- Closes the side of a worm gearbox, carries one bearing of its hollow output shaft, and offers a face for a guard or torque arm.
- Datum: the housing's seat face on the output axis, outward positive.
- Housing: 68 mm bore, 9 mm deep, opening into the wheel's 67 mm room; four M5 threads on a 77 mm circle at 0/90°. The seat lies in a recess 89.6 mm across.
- Bearing 6006 (30 x 55 x 13 mm) from -13 to 0 mm, with a 0.5 mm shim outside it and 0.05 mm end play.
- Shaft seal 30 x 40 x 7 mm; the shaft ends at +11 mm.
- Guard: flat face at +8.5 mm, 60 mm spigot 2.5 mm high, four M6 on 75 mm at 45°.
- Loads: 3,200 N across the bearing from shaft load and gear teeth, 170 N along it, 36 Nm from a torque arm.
- Oil inside for life; dust and hosing outside, 40 °C.
- 20,000 a year.

One part has to centre a bearing, hold oil and present a standard guard face. A380 is die-cast, turned, drilled, tapped and painted.

- **Spigot and bearing seat** are turned in one chucking, so the bearing follows the housing bore. The spigot has 0.02 mm play a side.
- **Bearing sleeve:** it runs 5.5 mm past the 7.5 mm spigot to reach the whole bearing. 3,200 N over 55 x 13 mm is only 4.5 MPa.
- **Floor at 0.55 mm:** this leaves the 0.5 mm shim and 0.05 mm of end play.
- **O-ring groove, 1.5 mm deep:** a 2 mm cord is squeezed by 25%. The groove sits in the spigot, inside all the screws, so no thread opens a path for oil. The M6 holes can therefore be tapped right through.
- **Screw heads:** counterbores 5.2 mm deep sink the 5 mm heads, so a guard lies flat. 3.3 mm of metal stays under each head.

CAD program (build123d, mm):

```python
"""Output cover."""

from functools import cache
from math import cos, radians, sin, tan
from build123d import *

STOCK = 0.5
DRAFT = 1.5
PLAY = 0.02
LEAD_IN = 0.6
LEAD_IN_ANGLE = 30
QUARTERS = (0, 90, 180, 270)


def polar(r, angle):
    return r * cos(radians(angle)), r * sin(radians(angle))


def lead_in(r, mouth, way=1):
    """The cone that leads into a bore, as radius and length from its mouth inward; the bore opens toward way."""
    return [(r + LEAD_IN, mouth), (r, mouth - way * LEAD_IN / tan(radians(LEAD_IN_ANGLE)))]


B6006 = (30, 55, 13)
OUTPUT_SEAT_R = B6006[1] / 2
OUTPUT_SEAL = (30, 40, 7)
HALF = 50
SEAT_X, FACE_X, HUB_X, SPIGOT_R, OPENING_R = 28, 36.5, 39, 30, 34
SIDE_TAPS = [polar(37.5, a + 45) for a in QUARTERS]
COVER_SCREWS = [polar(38.5, a) for a in QUARTERS]
SHIM_T = 0.5
END_PLAY = 0.05
RELIEF_R = 24
COVER_FACE, COVER_END, COVER_HEAD, COUNTERBORE = FACE_X - SEAT_X, HUB_X - SEAT_X, 3.3, 9
COVER_FLOOR = SHIM_T + END_PLAY
COVER_SPIGOT = [(OPENING_R - 1, -7.5), (OPENING_R - PLAY, -6), (OPENING_R - PLAY, 0)]
COVER_BORE = [*lead_in(OUTPUT_SEAT_R, -B6006[2], -1), (OUTPUT_SEAT_R, COVER_FLOOR), (OUTPUT_SEAL[1] / 2, COVER_FLOOR), *lead_in(OUTPUT_SEAL[1] / 2, COVER_END)[::-1]]
GROOVE_Z, GROOVE_W, GROOVE_DEPTH = -4.3, 2.8, 1.5  # for O-rings of 2 cord


def turned(profile, mode=Mode.ADD, plane=Plane.XZ, closed=False):
    """Revolves (radius, length) or (radius, length, blend) points about the plane's y; an open profile is closed along the axis."""
    with BuildSketch(plane) as section:
        Polygon(*[p[:2] for p in profile], *([] if closed else [(0, profile[-1][1]), (0, profile[0][1])]))
        for r, length, blend in (p for p in profile if len(p) == 3):
            fillet(section.vertices().sort_by_distance((r, length))[0], blend)
    return revolve(section.sketch, Axis(plane.origin, plane.y_dir), mode=mode)


def band(r0, r1, z0, z1, mode=Mode.ADD, plane=Plane.XZ):
    """A ring of square section: a collar, or, subtracted, a bore, face or groove."""
    return turned([(r0, z0), (r1, z0), (r1, z1), (r0, z1)], mode, plane, closed=True)


def drilled(plane, points, d, depth):
    """Holes that go into the plane."""
    with BuildSketch(plane) as mouths:
        with Locations(*points):
            Circle(d / 2)
    extrude(mouths.sketch, -depth, mode=Mode.SUBTRACT)


def lobed(plane, height, r, blend, *lobes, taper=DRAFT):
    """A drafted disc with blended bosses, whose small end lies in the plane; each set of bosses is (centres, radius)."""
    with BuildPart() as disc:
        with BuildSketch() as outline:
            Circle(r)
            for centres, radius in lobes:
                with Locations(*centres):
                    Circle(radius)
            fillet([v for v in outline.vertices() if abs(Vector(v).length - r) < 1e-4
                    and any(abs((Vector(v) - Vector(c)).length - radius) < 1e-4 for centres, radius in lobes for c in centres)], blend)
        extrude(amount=height, taper=taper)
    return plane.offset(-height) * disc.part


def spigot_groove(face):
    """The cored ring in the spigot of a side face."""
    turned([(24.8, 4), (28, 4), (27.6, -4, 0.8), (25.2, -4, 0.8)], Mode.SUBTRACT, Plane(face.origin, face.x_dir, -face.y_dir), closed=True)


@cache
def cast_output_cover():
    with BuildPart() as cover:
        add(lobed(Plane.XY.offset(COVER_FACE + STOCK), COVER_FACE + 2 * STOCK, 36.7, 6, (COVER_SCREWS, 6), (SIDE_TAPS, 5.7)))
        turned([(30.3, -B6006[2]), (30.5, -7.5, 1), (OPENING_R + 0.3, -7.5), (OPENING_R + STOCK, -STOCK), (41, -STOCK), (40.9, 2.5),
                (SPIGOT_R + STOCK, 2.5), (SPIGOT_R + STOCK, COVER_END + STOCK)])
        turned([(27.1, -14), (26.8, COVER_FLOOR - STOCK), (RELIEF_R, COVER_FLOOR - STOCK), (RELIEF_R - 0.5, 1.5, 1), (19.6, 1.5), (19.3, 12)], Mode.SUBTRACT)
        spigot_groove(Plane.XY.offset(COVER_FACE))
        with BuildSketch(Plane.XY.offset(COVER_FACE + STOCK)):  # pockets between the lobes, and cored holes
            with PolarLocations(32.8, 8, 22.5):
                SlotOverall(13, 3, rotation=90)
            with Locations(*SIDE_TAPS):
                Circle(2.3)
        extrude(amount=-7, taper=2.5, mode=Mode.SUBTRACT)
        with BuildSketch(Plane.XY.offset(COVER_FACE + STOCK)):
            with Locations(*COVER_SCREWS):
                Circle(COUNTERBORE / 2 - STOCK)
        extrude(amount=COVER_HEAD - COVER_FACE, taper=4, mode=Mode.SUBTRACT)
    return cover.part


with BuildPart() as cover:
    add(cast_output_cover())
    turned([*COVER_SPIGOT, (HALF, 0), (HALF, COVER_SPIGOT[0][1])], Mode.SUBTRACT, closed=True)
    band(OPENING_R - GROOVE_DEPTH, HALF, GROOVE_Z, GROOVE_Z + GROOVE_W, Mode.SUBTRACT)
    band(SPIGOT_R - PLAY, HALF, COVER_FACE, HALF, Mode.SUBTRACT)
    band(0, HALF, COVER_END, HALF, Mode.SUBTRACT)
    turned(COVER_BORE, Mode.SUBTRACT)
    with Locations(Plane.XY.offset(COVER_FACE)):
        with Locations(*COVER_SCREWS):
            CounterBoreHole(2.75, COUNTERBORE / 2, COVER_FACE - COVER_HEAD, COVER_FACE)
    drilled(Plane.XY.offset(COVER_FACE), SIDE_TAPS, 6, COVER_FACE)

result = cover.part
```
